- Pivot pin for the fixed end of a hydraulic cylinder on a quarry saw.
- Measured from the outer face of the first plate, the pin passes steel plates at 0 to 8, 134 to 142 and 178 to 188 mm, all bored 25 mm.
- The cylinder's eye, 125 mm wide, fills the space between the first two. It has two greased bronze bushes of 25 mm bore, 40 mm long, one at each end.
- Cylinder force: 62 kN working, 81 kN at relief pressure.
- The eye swings slowly on the pin. The pin must not turn in the plates, or it wears their holes.
- The first plate has an M8 thread 38 mm from the pin's axis.
- The far end is hard to reach: a socket on an extension, or one hand through an opening.
- Slurry and frost; removable on site; 18 a year.

The bores fix the diameter, so the steel has to carry the load. Half the force acts 24.5 mm from the first plate's middle: 31 kN × 24.5 mm gives about 500 MPa working, and 650 MPa at relief pressure. Mild steel would bend. I turn the pin from 42CrMo4, induction-harden the shank, where both the stress and the bushes' wear sit, and grind it to 24.95 mm. The margin at relief pressure is small.

The 40 mm head, 6 mm thick, has two flats 30 mm apart. A keeper plate grips them and is screwed to the M8 thread, so only the eye turns.

At the far end an M20 locknut seats on a shoulder 188.5 mm from the head. It can be tightened fully by feel and still leaves 0.5 mm of end play, so it never squeezes the plates together. A 4 mm relief groove lets the thread finish clear of the shoulder.

The part in build123d (millimetres):

```python
"""Base pin. z = 0 is the head's underside, on the first plate's outer face; the shank runs toward -z."""

from math import radians, sin, tan
from build123d import *

FRONT, PLATE, SPAN = 130, 10, 260  # face, thickness and outside width of the paired frame plates
MOUNT, MOUNT_T = 86, 12  # face and thickness of the plates that carry the pulley axles
PIN_PLAY = 0.05
SMALL_D, SMALL_HEAD, SMALL_HEAD_T, SMALL_FLATS, SMALL_THREAD, RELIEF, END_PLAY = 25, 40, 6, 30, 24, 4, 0.5
CHEEK_SPAN = 216
AXLE_NOSE = 126
COVER_T = 8
THICK = 20
YOKE_Y = (414, 560)
FORK_Y = MOUNT - AXLE_NOSE  # inner face of the first plate, on the same scale as FRONT and MOUNT


def rounded(corners):
    """The face inside corners (x, y) or (x, y, radius)."""
    bends = []
    for k, corner in enumerate(corners):
        here, before, after = (Vector(*p[:2]) for p in (corner, corners[k - 1], corners[(k + 1) % len(corners)]))
        radius = corner[2] if len(corner) > 2 else 0
        a, b = (before - here).normalized(), (after - here).normalized()
        half = radians(a.get_angle(b)) / 2
        reach, sag = radius / tan(half), radius / sin(half) - radius
        bends.append((here + a * reach, here + (a + b).normalized() * sag, here + b * reach) if radius else (here,))
    edges = []
    for bend, following in zip(bends, bends[1:] + bends[:1]):
        if len(bend) == 3:
            edges.append(Edge.make_three_point_arc(*bend))
        if (bend[-1] - following[0]).length > 1e-6:
            edges.append(Edge.make_line(bend[-1], following[0]))
    face = Face(Wire(edges))
    return face if face.normal_at().Z > 0 else -face


def half_section(steps):
    """The face to revolve about z, from corners (diameter, z) or (diameter, z, chamfer)."""
    spots = [Vector(s[0] / 2, s[1]) for s in steps]
    corners = []
    for k, (step, spot) in enumerate(zip(steps, spots)):
        if len(step) > 2:
            corners += [spot + (other - spot).normalized() * step[2] for other in (spots[k - 1], spots[(k + 1) % len(spots)])]
        else:
            corners.append(spot)
    return Plane.XZ * rounded([(c.X, c.Y) for c in corners])


def block(xs, ys, zs, mode=Mode.ADD):
    """A box between limits, in the open part."""
    with Locations([tuple(sum(v) / 2 for v in (xs, ys, zs))]):
        Box(*(abs(v[1] - v[0]) for v in (xs, ys, zs)), mode=mode)


GRIPS = {"Store pin": SPAN, "Lever pin": CHEEK_SPAN, "Base pin": FRONT + PLATE - FORK_Y + COVER_T, "Rod pin": AXLE_NOSE + COVER_T + MOUNT_T,
         "Yoke pin": YOKE_Y[1] + THICK - YOKE_Y[0]}
grip = GRIPS["Base pin"]

with BuildPart() as pin:
    shank, shoulder = SMALL_D - PIN_PLAY, -grip - END_PLAY
    neck = shoulder - RELIEF
    revolve(half_section([(0, neck - SMALL_THREAD), (20, neck - SMALL_THREAD, 1.5), (20, neck), (16.4, neck), (16.4, shoulder),
                          (shank, shoulder, 0.5), (shank, 0), (SMALL_HEAD, 0), (SMALL_HEAD, SMALL_HEAD_T, 1), (0, SMALL_HEAD_T)]), Axis.Z)
    for s in (1, -1):
        block((-SMALL_HEAD, SMALL_HEAD), (s * SMALL_FLATS / 2, s * SMALL_HEAD), (0, SMALL_HEAD_T), Mode.SUBTRACT)

result = pin.part
```
